This link joins a servo joint to the next piece of a small robot's leg; 12,000 are needed a year. From the centre of its base face, the joint axis runs across at 52 mm height. A 22 mm horn with four M2 threads on a 16 mm circle faces it at 20.5 mm on one side, and an 8 mm pivot collar at 20.5 mm on the other; left and right legs swap these sides, and the pivot leaves room out to 23.7 mm. The base bolts to a plate with four M2 screws on a 16 mm circle round an 8 mm hole, and a cable clip needs two 2.3 mm holes, 16 mm apart, at 20 mm height. The servo sweeps a radius of 40 mm about the axis. A second servo starts 16.5 mm behind the axis and reaches 35.5 mm toward the base, or 38.5 mm in its first and last 5 mm, yet the link must swing 25 degrees back. The servo stalls at 1.5 N m.

A U-shaped fork grips the joint from both sides. I mould it in PC, with two slides for the arms and their cross holes. Both arms have the eye and the four screw holes, so one piece serves left and right.

The arms are 3 mm thick and 28 mm wide at the foot. The horn arm takes the whole stall torque. Its weakest section, at the upper pair of small holes, has a modulus of about 290 mm3: 1,500 / 290 = 5 MPa.

Webs along the base's edges stiffen it. The front one is 13 mm high and clears the servo's sweep by 0.8 mm. The rear one is only 4.5 mm high, because a web of 13 mm would strike the second servo before 25 degrees. Hexagonal traps in the 3 mm base keep the nuts from turning where no spanner reaches.

CAD program (build123d, mm):

```python
"""Long fork."""

import math
from build123d import *

WALL = 2.2
DRAFT = 0.6
SLOPE = math.tan(math.radians(DRAFT))
GRID = 8  # hole pitch of the kit, and the radius of the horn's threads
M2_HOLE = 2.3
M2_SEAT = 4.4
M2_TRAP = 4.15
TRAP_FLOOR = 1.8
CROSS = [(GRID, 0), (0, GRID), (-GRID, 0), (0, -GRID)]
HORN_Z = 20.5
ARM_T, BASE_T, WEB_T, HUB_R = 3, 3, 2, 11
PIVOT_D = 8
BROAD = 28
CABLE_WINDOW = 8
LONG_FORK_H = 52
FORK_CORNER, FORK_WEB, LONG_FORK_WEB, HAUNCH_R = 5, 4.5, 13, 3
THROAT_R = 3
COVE_R = 3.5
CLIP_Z = 20
CUT, KEEP = Mode.SUBTRACT, Mode.INTERSECT
FRONT = (0, -1, 0)


def outline(points, plane=Plane.XY, radius=0, inset=0):
    with BuildSketch(plane) as sketch:
        area = sum(a[0] * b[1] - a[1] * b[0] for a, b in zip(points, [*points[1:], points[0]]))
        Polygon(*(points if area > 0 else points[::-1]), align=None)
        if inset:
            offset(amount=-inset, kind=Kind.INTERSECTION)
        if radius:
            fillet(sketch.vertices(), radius)
    return sketch.sketch


def both_halves(half):
    return [*half, *[(-u, v) for u, v in reversed(half)]]


def corners(width, height, centre=(0, 0)):
    return [(centre[0] + u * width / 2, centre[1] + v * height / 2) for u, v in ((-1, -1), (1, -1), (1, 1), (-1, 1))]


def prism(points, plane, start, end, mode=Mode.ADD, radius=0):
    extrude(outline(points, plane.offset(start), radius), amount=end - start, dir=plane.z_dir, mode=mode)


def drafted(points, plane, start, end, mode=Mode.ADD, radius=0, angle=DRAFT, inset=0):
    """An outline that narrows by the draft angle from start to end."""
    lean = abs(end - start) * math.tan(math.radians(angle))
    loft([outline(points, plane.offset(start), radius, inset), outline(points, plane.offset(end), radius and max(radius - lean, 0.3), inset + lean)], ruled=True, mode=mode)


def rounds(spots, diameter, plane, start, end, mode=Mode.ADD, angle=0):
    """Bosses or holes from start to end, narrowing by the draft angle."""
    way, length = plane.z_dir * math.copysign(1, end - start), abs(end - start)
    with Locations(*[Plane(plane.from_local_coords((*spot, start)), x_dir=plane.x_dir, z_dir=way) for spot in spots]):
        stand = (Align.CENTER, Align.CENTER, Align.MIN)
        if angle:
            Cone(diameter / 2, diameter / 2 - length * math.tan(math.radians(angle)), length, align=stand, mode=mode)
        else:
            Cylinder(diameter / 2, length, align=stand, mode=mode)


def nut_traps(spots, flats, start, end):
    with BuildSketch(Plane.XY.offset(start)) as sketch:
        with Locations(*spots):
            RegularPolygon(flats / 2, 6, major_radius=False)
    extrude(sketch.sketch, amount=end - start, mode=CUT)


def tangent_point(point, centre, radius, hand):
    du, dv = point[0] - centre[0], point[1] - centre[1]
    angle = math.atan2(dv, du) + hand * math.acos(radius / math.hypot(du, dv))
    return centre[0] + radius * math.cos(angle), centre[1] + radius * math.sin(angle)


def arm_outline(width, hub, knuckles):
    """A fork's arm: drafted up to its two knuckles, then tangent to the hub. Under an offset hub the rear knuckle is a rounded throat."""
    front, rear = [(way * (width / 2 - z * SLOPE), z) for way, z in zip((-1, 1), knuckles)]
    onto, off = tangent_point(rear, hub, HUB_R, 1), tangent_point(front, hub, HUB_R, -1)
    with BuildSketch(Plane.YZ) as sketch:
        with BuildLine():
            Polyline(off, front, (-width / 2, 0), (width / 2, 0), rear, onto)
            ThreePointArc(onto, (hub[0], hub[1] + HUB_R), off)
        make_face()
        if hub[0]:
            fillet(sketch.vertices().sort_by_distance(rear)[0], THROAT_R)
    return sketch.sketch


def arm_inside(half, height, z):
    return half + (z - height + GRID - 1) * SLOPE


def fork_inside(half, height, corner, base):
    """Half the opening of a fork: gusset, drafted arm, lead-in at the tip."""
    gusset, tip = corner - 1.7, height + HUB_R - 1
    root, mouth = [arm_inside(half, height, z) for z in (base + gusset, tip)]
    return [(root - gusset, base), (root, base + gusset), (mouth, tip), (mouth + 1, tip + 2)]


def web_outline(half, web, haunch, blend):
    """An edge web of a fork, blended into the haunches that rise to its arms."""
    out, kink = half + ARM_T, half - haunch + web
    with BuildSketch(Plane.XZ) as sketch:
        Polygon(*both_halves([(out, 0), (out, haunch + ARM_T), (kink, web)]), align=None)
        fillet(sketch.vertices().group_by(Axis.Y)[1], blend)
    return sketch.sketch


def coved_web_outline(half, height, web):
    """An edge web of an offset fork: it runs into the arms without a corner, and ends below their throats."""
    with BuildSketch(Plane.XZ) as sketch:
        Polygon(*both_halves([(half + ARM_T, 0), (half + ARM_T, height), *[(arm_inside(half, height, z), z) for z in (height, web)]]), align=None)
        fillet(sketch.vertices().group_by(Axis.Y)[1], COVE_R)
    return sketch.sketch


def fork_blank(half, height, width, knuckles, shift=0, corner=FORK_CORNER, webs=(FORK_WEB, FORK_WEB), base=BASE_T, web_t=WEB_T, blend=HAUNCH_R):
    out, top, hub = half + ARM_T, height + HUB_R, (shift, height)
    inside = fork_inside(half, height, corner, base)
    with BuildPart() as fork:
        prism(both_halves([(out - corner, 0), (out, corner), (out, top + 1)]), Plane.XZ, -30, 30)
        with BuildPart(mode=CUT):
            prism(both_halves(inside), Plane.XZ, -30, 30)
            for way, web in zip((1, -1), webs):
                with BuildPart(mode=CUT):
                    haunch = max(web + 3, corner + base + web_t - 0.5)
                    extrude(coved_web_outline(half, height, web) if shift else web_outline(half, web, haunch, blend), amount=way * 30, dir=FRONT)
                    edge = width / 2 - web_t
                    prism([(-way * edge, 0), (-way * 30, 0), (-way * 30, 30), (-way * (edge + 30 * SLOPE), 30)], Plane.YZ, -out, out, KEEP)
        extrude(arm_outline(width, hub, knuckles), amount=out + 1, both=True, mode=KEEP)
        screws = [(shift + u, height + v) for u, v in CROSS]
        rounds([hub], PIVOT_D, Plane.YZ, -out, out, CUT)
        rounds(screws, M2_HOLE, Plane.YZ, -out, out, CUT)
        for way in (1, -1):
            rounds(screws, M2_SEAT, Plane.YZ, way * out, way * (half + WALL), CUT)
            rounds([hub], PIVOT_D + 0.6, Plane.YZ, way * out, way * (out - 0.4), CUT, 45)
            drafted(corners(CABLE_WINDOW, CABLE_WINDOW, (way * half, 0)), Plane.XY, -1, corner + base - 0.5, CUT, angle=-1)
    return fork.part


def base_holes(centres, seat, base=BASE_T):
    """The horn's pattern in a base, with seats for screw "heads" or traps for "nuts"."""
    spots = sorted({(x + u, v) for x in centres for u, v in CROSS})
    draft = -DRAFT if base > BASE_T else 0
    rounds([(x, 0) for x in centres], PIVOT_D, Plane.XY, 0, base, CUT, draft)
    rounds(spots, M2_HOLE, Plane.XY, 0, base, CUT)
    if seat == "heads":
        rounds(spots, M2_SEAT, Plane.XY, WALL, base, CUT, draft)
    if seat == "nuts":
        nut_traps(spots, M2_TRAP, TRAP_FLOOR, base)


with BuildPart() as fork:
    add(fork_blank(HORN_Z, LONG_FORK_H, BROAD, (34, 34), webs=(LONG_FORK_WEB, FORK_WEB)))
    base_holes([0], "nuts")
    rounds([(y, z) for y in (-GRID, GRID) for z in (CLIP_Z, CLIP_Z + 2 * GRID)], M2_HOLE, Plane.YZ, -30, 30, CUT)

result = fork.part
```
